- The body of a 75 kW upright, fan-cooled motor: it holds the stator, sheds its heat and carries the whole pump when lifted.
- Datum: lower joint face; the upper one is at +480 mm. Each takes an end shield with a 424 mm spigot, 8 mm long, and eight M12 screws at 239 mm radius.
- Stator core: 420 mm across, from +125 to +355 mm, fitted from above.
- Terminal box: a flat at 272 mm from the axis, centred at +98 mm. Four M8 threads on 150 mm (across) × 160 mm, a lead opening 120 × 128 mm, and one M8 earth thread 20 mm to the left of the centre, seen from outside, and 82 mm above it.
- Cooling air comes down from a cover, 543 mm inside, that overlaps the top 20 mm.
- Torque 241 N m, 720 N m at starts. Lifted mass 871 kg, by M20 eyebolts.
- Damp plant rooms. 1,500 a year.

Fins, lugs and a box seat on one body point to a casting. Iron, sand cast, damps and conducts well enough, and 1,500 a year pays for patterns and core boxes. It is annealed, and both ends and the bore are turned in one setting, so the shields and the stator share an axis.

The wall is 18 mm round the core. The core is shrunk in by 0.1 mm and stops on a shoulder. That strains the wall by 0.024%, for about 2 MPa on the core, which holds far more than the 720 N m of a start.

There are 68 fins in four banks. Within a bank they stand parallel, 19.5 mm apart, so one core box part draws straight off each bank. They taper from 7 to 4.5 mm and reach 270 mm radius. Toward the ends they fall to 257 mm, which leaves the air a way in under the cover.

Eight pads, at two heights between the banks, take M20 eyebolts in threads 34 mm deep.

The part in build123d (millimetres):

```python
"""Motor frame."""

import math
from build123d import *

PITCH = {4: 0.7, 5: 0.8, 6: 1, 8: 1.25, 10: 1.5, 12: 1.75, 16: 2, 20: 2.5}
DRAFT = 2
IRON_STOCK = 4
BLEND = 3
FRAME_Z, FRAME_L, FRAME_R = 1522, 480, 227
FINS, FIN_PITCH, FIN_R, FIN_TIP, FIN_ROOT = 17, 19.5, 270, 4.5, 7  # in each of four banks
FIN_END, FIN_TAPER, FIN_CROP, VEE_RIB_R = (257, 10), 72, (18, 50), 245
LUG_W = 36
LUG_R = 254
LUG_H = 29
LUG_SCREW_R = 239
LUG_THREAD = 24
PAD_AT, PAD_W, PAD_H, PAD_HEIGHTS, PAD_FACING_D, PAD_FACING, EYEBOLT_DEPTH = 269, 94, 79, (152, 379), 58, 1, 34
REGISTER_R = 212
REGISTER_H = 8
CORE_SHOULDER_R = 205
CORE_R = 210
CORE_L = 230
BORE_R = 120
CORE_Z = FRAME_Z + (FRAME_L - CORE_L) / 2
END_TURN_R = 188
BOX_X = 272
BOX_Z = 1620
BOX_PAD = (196, 206)
BOX_PORT = (120, 128)
BOX_SCREWS = (150, 160)
BOX_THREAD = 18
EARTH_AT = (20, 82)
BOND_SPAN = 40
CUT = Mode.SUBTRACT
FLIP = Rot(180, 0, 0)


def up(z):
    return Pos(0, 0, z)


def around(count, r=0, z=0, start=0):
    return [Rot(0, 0, start + 360 * k / count) * Pos(r, 0, z) for k in range(count)]


def corners(x, y, z=0):
    return [Pos(i * x / 2, j * y / 2, z) for i, j in ((1, 1), (-1, 1), (-1, -1), (1, -1))]


def radial(angle, r, z):
    """A place whose z axis points away from the frame's axis."""
    return Rot(0, 0, angle) * Pos(r, 0, z) * Rot(0, 90, 0)


BOX_SEAT = Location(Plane.YZ.offset(BOX_X)) * Pos(0, BOX_Z - FRAME_Z)
FRAME_EARTH = BOX_SEAT * Pos(EARTH_AT[0] - BOND_SPAN, EARTH_AT[1])


def rounded(points):
    """For each corner of a closed line its point, or the start, middle and end of its arc."""
    spots, result = [Vector(*point[:2]) for point in points], []
    for k, (spot, (_, _, *radius)) in enumerate(zip(spots, points)):
        if not any(radius):
            result.append([spot])
            continue
        back, ahead = ((spots[(k + step) % len(spots)] - spot).normalized() for step in (-1, 1))
        half = math.radians(back.get_angle(ahead)) / 2
        reach, bow = radius[0] / math.tan(half), radius[0] / math.sin(half) - radius[0]
        result.append([spot + back * reach, spot + (back + ahead).normalized() * bow, spot + ahead * reach])
    return result


def outline(*points, on=Plane.XZ):
    bends = rounded(points)
    with BuildSketch(on) as sketch:
        make_face([*[Edge.make_three_point_arc(*bend) for bend in bends if bend[1:]],
                   *[Edge.make_line(a[-1], b[0]) for a, b in zip(bends, [*bends[1:], bends[0]]) if (a[-1] - b[0]).length > 1e-6]])
    return sketch.sketch


def turned(*points):
    with BuildPart() as body:
        revolve(outline(*points), Axis.Z)
    return body.part


def slab(points, thickness, on=Plane.XZ):
    """An outline, half of the thickness to each side of its plane."""
    with BuildPart() as body:
        extrude(outline(*points, on=on.offset(-thickness / 2)), thickness)
    return body.part


def prism(points, height, z=0, taper=0):
    with BuildPart() as body:
        extrude(outline(*points, on=Plane.XY.offset(z)), height, taper=taper)
    return body.part


def boss(size, height, taper=DRAFT):
    """A round of this diameter, a slot (length, width) or a rectangle (length, width, radius); it hangs down if its height is negative."""
    if isinstance(size, (int, float)):
        return turned((0, 0), (size / 2, 0), (size / 2 - abs(height) * math.tan(math.radians(taper)), height), (0, height))
    with BuildPart() as body:
        with BuildSketch(Plane(FLIP) if height < 0 else Plane.XY):
            if len(size) == 2:
                SlotOverall(*size)
            elif size[2]:
                RectangleRounded(*size)
            else:
                Rectangle(*size[:2])
        extrude(amount=abs(height), taper=taper)
    return body.part


def copies(shape, places):
    return [place * shape for place in places]


def taps(places, d, depth, drilled=None):
    """Tapped holes; the drill goes three pitches deeper, unless told otherwise."""
    core, end = (d - PITCH[d]) / 2, drilled or depth + 3 * PITCH[d]
    return copies(turned((0, 1), (d / 2, 1), (d / 2, -depth), (core, -depth), (core, -end), (0, -end - 0.6 * core)), places)


def within(line):
    """All that lies between a line and the axis."""
    return turned((0, line[0][1]), *line, (0, line[-1][1]))


def fin_offsets():
    return [(k - (FINS - 1) / 2) * FIN_PITCH for k in range(FINS)]


def fin_section():
    """Four banks of parallel fins; the outermost fins of two banks meet in a vee, with a low rib along it."""
    bank = []
    for y in fin_offsets():
        (low, high), tip = [(math.sqrt(FRAME_R**2 - side**2) + 1, side, BLEND) for side in (y - FIN_ROOT / 2, y + FIN_ROOT / 2)], math.sqrt((FIN_R + 4)**2 - y**2)
        bank += [low, (tip, y - FIN_TIP / 2, 0), (tip, y + FIN_TIP / 2, 0), high]
    vee, crest, half = bank[-1][1], VEE_RIB_R / math.sqrt(2), FIN_TIP / math.sqrt(8)
    rib = [(vee + 2 * half, vee, BLEND), (crest + half, crest - half, 0)]
    bank = [*bank[1:-1], *rib, *[(y, x, r) for x, y, r in rib[::-1]]]
    return [(x * c - y * s, x * s + y * c, r) for c, s in ((1, 0), (0, 1), (-1, 0), (0, -1)) for x, y, r in bank]


def fin_crops():
    """Every other fin is cut back at both ends."""
    crops = []
    for y in fin_offsets()[1::2]:
        root, tip = (math.sqrt(r**2 - y**2) for r in (FRAME_R + 9, FIN_R + 3))
        end = [(root, 0), (tip, 0), (tip, FIN_CROP[1]), (root, FIN_CROP[0])]
        crops += [slab(points, FIN_ROOT + 2, Plane.XZ.offset(-y)) for points in (end, [(x, FRAME_L - z) for x, z in end])]
    return [place * crop for place in around(4) for crop in crops]


def eyebolt_places():
    return [radial(angle, PAD_AT - PAD_FACING, z) for angle in (45, 135, 225, 315) for z in PAD_HEIGHTS]


def lug_thread_places():
    return [*[place * FLIP for place in around(8, LUG_SCREW_R)], *around(8, LUG_SCREW_R, FRAME_L)]


def frame_body(stock=0):
    """The outside of the frame, with stock on both ends."""
    end = [(FRAME_R - 1, -stock), (FRAME_R - 1, FIN_END[1] - 4), FIN_END, (FIN_R, FIN_TAPER)]
    lug = [(REGISTER_R, -stock), (LUG_R, -stock), (LUG_R, LUG_H), (REGISTER_R, LUG_H + 20)]
    pad = [(PAD_AT - PAD_W / 2 - 2, 0), (PAD_AT - 2, -PAD_W / 2), (PAD_AT, -PAD_W / 2), (PAD_AT, PAD_W / 2), (PAD_AT - 2, PAD_W / 2)]
    with BuildPart() as frame:
        add(prism(fin_section(), FRAME_L + 2 * stock, -stock))
        add(Rot(0, 0, 45) * within([*end, *[(r, FRAME_L - z) for r, z in end[::-1]]]), mode=Mode.INTERSECT)
        add(fin_crops(), mode=CUT)
        add([*copies(slab(lug, LUG_W), [*around(8), *[place * FLIP for place in around(8, z=FRAME_L)]]),
             *copies(slab(pad, PAD_H, Plane.XY), [place for z in PAD_HEIGHTS for place in around(4, z=z, start=45)]),
             slab([(BORE_R, -stock), (BOX_X, -stock), (BOX_X, BOX_PAD[1]), (BORE_R, BOX_PAD[1])], BOX_PAD[0])])
    return frame.part


def frame_bore():
    """A register at each end. The stator comes in from above, over a lead-in, and stops on a shoulder."""
    seat = CORE_Z - FRAME_Z
    return [(REGISTER_R + 1, 0), (REGISTER_R, 1), (REGISTER_R, REGISTER_H + 2), (CORE_SHOULDER_R, REGISTER_H + 9), (CORE_SHOULDER_R, seat), (CORE_R, seat),
            (CORE_R, seat + CORE_L), (REGISTER_R, seat + CORE_L + 10), (REGISTER_R, FRAME_L - 1), (REGISTER_R + 1, FRAME_L)]


def lead_port():
    return BOX_SEAT * up(IRON_STOCK) * boss((*BOX_PORT, 12), END_TURN_R - 20 - BOX_X, taper=0)


def box_thread_places():
    """For the terminal box and the earth strap."""
    return [*[BOX_SEAT * place for place in corners(*BOX_SCREWS)], FRAME_EARTH]


with BuildPart() as frame:
    add(frame_body())
    add([within(frame_bore()), lead_port(), *copies(boss(PAD_FACING_D, IRON_STOCK, taper=0), eyebolt_places()), *taps(eyebolt_places(), 20, EYEBOLT_DEPTH),
         *taps(lug_thread_places(), 12, LUG_THREAD), *taps(box_thread_places(), 8, BOX_THREAD)], mode=CUT)

result = frame.part
```
